At the tail of a small quadcopter, a video antenna must point back and about 30° up, on a mount that gives in a crash. The mount fits on two standoffs, each 4.5 mm across the knurl and 22 mm tall between two plates. With the origin midway between them on the lower plate and x rearward, they stand at y = ±7.5 mm, and the plates end at x = 6.2. Propellers pass 15 mm either side of the centreline.

The antenna screws to a 1/4-36 SMA bulkhead socket, which needs a 6.5 mm hole. Its hexagon is 8 mm across flats, and its lead arrives from the front, low down. Fingers or a spanner must reach the nut. The mount should resist 3 N along the standoffs but move by hand. Yearly need: 400.

TPU lets the mount bend in a crash and grip the standoffs without screws. It is injection moulded, since our printers take no TPU.

Two sleeves, 9 mm high and 7.6 mm across at the top, slip over the standoffs. Three flats in each bore touch a 4.3 mm circle, 0.2 mm under the knurl's size, so they press on it; the holding force is to be tested. Two webs run back to a barrel 18 mm across and 14 mm long, tilted 31°. Its underside is cut flat where it would dip below the plate's top face.

The socket passes a 2 mm wall near the barrel's mouth. The dish in front of it is only 1 mm deep, so the nut stands clear for a spanner. Behind the wall, an 8 mm channel keeps the hexagon from turning and is open below for the lead. That opening also lets the mould halves meet in the socket's hole, so the hole needs no slide. A plain front face on the barrel would need one: it leans forward over the webs and leaves a gap about 1.5 mm deep above each, where the mould would catch. So a rib fills each gap, straight down from the barrel's front edge to the web. The steps left beside the ribs are at most 0.05 mm, which TPU springs past.

CAD program (build123d, mm):

```python
"""Antenna holder. Two sleeves, and two webs that carry the tilted barrel. The SMA socket goes in from below and through the wall at its mouth."""

import math
from build123d import *

DRAFT = 0.5  # degrees, on the TPU pieces
REAR_POST = (49.3, 7.5)
SLEEVE_BORE = 4.6
GRIP_BORE, GRIP_FLATS = 4.3, 3  # the circle that the flats touch
LEAD_IN, LEAD_ANGLE = 4, 5
SLEEVE_D, SLEEVE_H, SLEEVE_EDGE = 7.6, 9, 0.5
BARREL_D, BARREL_L, BARREL_TILT, BARREL_EDGE = 18, 14, 31, 0.7
BARREL_X, BARREL_Z = 8, 6  # middle of its base
WEB_INNER, WEB_OUTER, WEB_BLEND, BARREL_BLEND = 5.6, 9.6, 1.5, 0.4
WEB_KNEE, WEB_END = (9, 5), (13, 0.7)  # x and radius
RIB_INSET, RIB_H = 0.22, 3.5  # from just inside the barrel's rounded rim, down into the web
RIB_INNER, RIB_FOOT = 5.65, 3  # least distances from the barrel's axis, sideways and upwards
DISH_D, DISH_DEPTH, DISH_SLOPE = 12, 1, 28  # takes the socket's washer; its nut and the antenna's coupling nut stand clear of the rim
SMA_HOLE, SMA_WALL = 6.5, 2  # for an SMA bulkhead socket, 1/4-36
SMA_AF, SMA_FLARE = 8, 1  # channel that keys the socket's hexagon and houses its crimp; open below for the lead
UPRIGHT = (Align.CENTER, Align.CENTER, Align.MIN)


def tan(degrees):
    return math.tan(math.radians(degrees))


def profile(corners):
    """A face through corners (x, y, radius), each rounded by its radius."""
    points = [Vector(x, y) for x, y, _ in corners]
    blends = []
    for k, (_, _, radius) in enumerate(corners):
        here = points[k]
        back, ahead = (points[k - 1] - here).normalized(), (points[(k + 1) % len(points)] - here).normalized()
        half = math.radians(back.get_angle(ahead)) / 2
        run, sag = radius / math.tan(half), radius / math.sin(half) - radius
        blends.append((here + back * run, here + (back + ahead).normalized() * sag, here + ahead * run))
    edges = []
    for before, (start, middle, end) in zip(blends[-1:] + blends, blends):
        if (start - before[2]).length > 1e-6:
            edges.append(Edge.make_line(before[2], start))
        if (end - start).length > 1e-6:
            edges.append(Edge.make_three_point_arc(start, middle, end))
    face = Face(Wire(edges))
    return face if face.normal_at().Z > 0 else -face


def sharp_corners(sketch):
    """The vertices at which a sketch's edges meet at an angle."""
    found = []
    for vertex in sketch.vertices():
        ways = [e.tangent_at(t) for e in sketch.edges() for t in (0, 1) if (e.position_at(t) - Vector(vertex)).length < 1e-5]
        if abs(ways[0].dot(ways[1])) < 0.999:
            found.append(vertex)
    return found


SMA_SEAT = BARREL_L - DISH_DEPTH - SMA_WALL  # along the barrel
BARREL_BASE = Plane(origin=(BARREL_X, 0, BARREL_Z), x_dir=(0, 1, 0), z_dir=Vector(1, 0, tan(BARREL_TILT)))


def sleeve_bore(height):
    """A bore for a standoff, with its gripping flats and a lead-in below."""
    with BuildPart(mode=Mode.PRIVATE) as bore:
        with BuildSketch():
            Circle(SLEEVE_BORE / 2)
            RegularPolygon(GRIP_BORE / 2, GRIP_FLATS, major_radius=False, rotation=180, mode=Mode.INTERSECT)
        extrude(amount=height)
        Cone(GRIP_BORE / 2 + LEAD_IN * tan(LEAD_ANGLE), GRIP_BORE / 2, LEAD_IN, align=UPRIGHT)
    return bore.part


base = BARREL_BASE
flat, corner, flare = SMA_AF / 2, SMA_AF / 2 * tan(30), SMA_AF / 2 + BARREL_D * tan(SMA_FLARE)
with BuildPart() as holder:
    with BuildSketch(Plane.XY.offset(SLEEVE_H)) as plan:
        add(profile([(0, WEB_INNER, 0), (WEB_END[0], WEB_INNER, WEB_END[1]), (WEB_KNEE[0], WEB_OUTER, WEB_KNEE[1]), (0, WEB_OUTER, 0)]))
        with Locations((0, REAR_POST[1])):
            Circle(SLEEVE_D / 2)
        fillet(sharp_corners(plan), WEB_BLEND)
    extrude(amount=-SLEEVE_H, taper=DRAFT)
    fillet(holder.edges().group_by(Axis.Z)[-1], SLEEVE_EDGE)
    with Locations((0, REAR_POST[1])):
        add(sleeve_bore(SLEEVE_H), mode=Mode.SUBTRACT)
    mirror(about=Plane.XZ)
    with BuildSketch(Plane(origin=base.origin, x_dir=-base.y_dir, z_dir=-base.x_dir)):
        add(profile([(0, 0, 0), (BARREL_D / 2, 0, BARREL_EDGE), (BARREL_D / 2, BARREL_L, BARREL_EDGE), (0, BARREL_L, 0)]))
    revolve(axis=Axis(base.origin, base.z_dir))
    fillet(holder.edges(Select.NEW), BARREL_BLEND)
    # Ribs fill the gaps between the barrel's leaning front face and the webs, where the mould would catch.
    with BuildSketch(base.offset(RIB_INSET)):
        Circle(BARREL_D / 2 - RIB_INSET)
        Polygon((RIB_INNER, RIB_FOOT), (BARREL_D / 2, RIB_FOOT), (BARREL_D / 2, BARREL_D / 2), (RIB_INNER, BARREL_D / 2), align=None, mode=Mode.INTERSECT)
        mirror(about=Plane.YZ)
    extrude(amount=RIB_H, dir=(0, 0, -1))
    with Locations(base.offset(BARREL_L - DISH_DEPTH)):
        Cone(DISH_D / 2, DISH_D / 2 + DISH_DEPTH / tan(DISH_SLOPE), DISH_DEPTH, align=UPRIGHT, mode=Mode.SUBTRACT)
        Hole(SMA_HOLE / 2, SMA_WALL)
    with BuildSketch(base.offset(SMA_SEAT)):
        Polygon((0, 2 * corner), (-flat, corner), (-flare, corner - BARREL_D), (flare, corner - BARREL_D), (flat, corner), align=None)
    extrude(amount=-SMA_SEAT - BARREL_BLEND, mode=Mode.SUBTRACT)
    split(bisect_by=Plane.XY)

result = holder.part
```
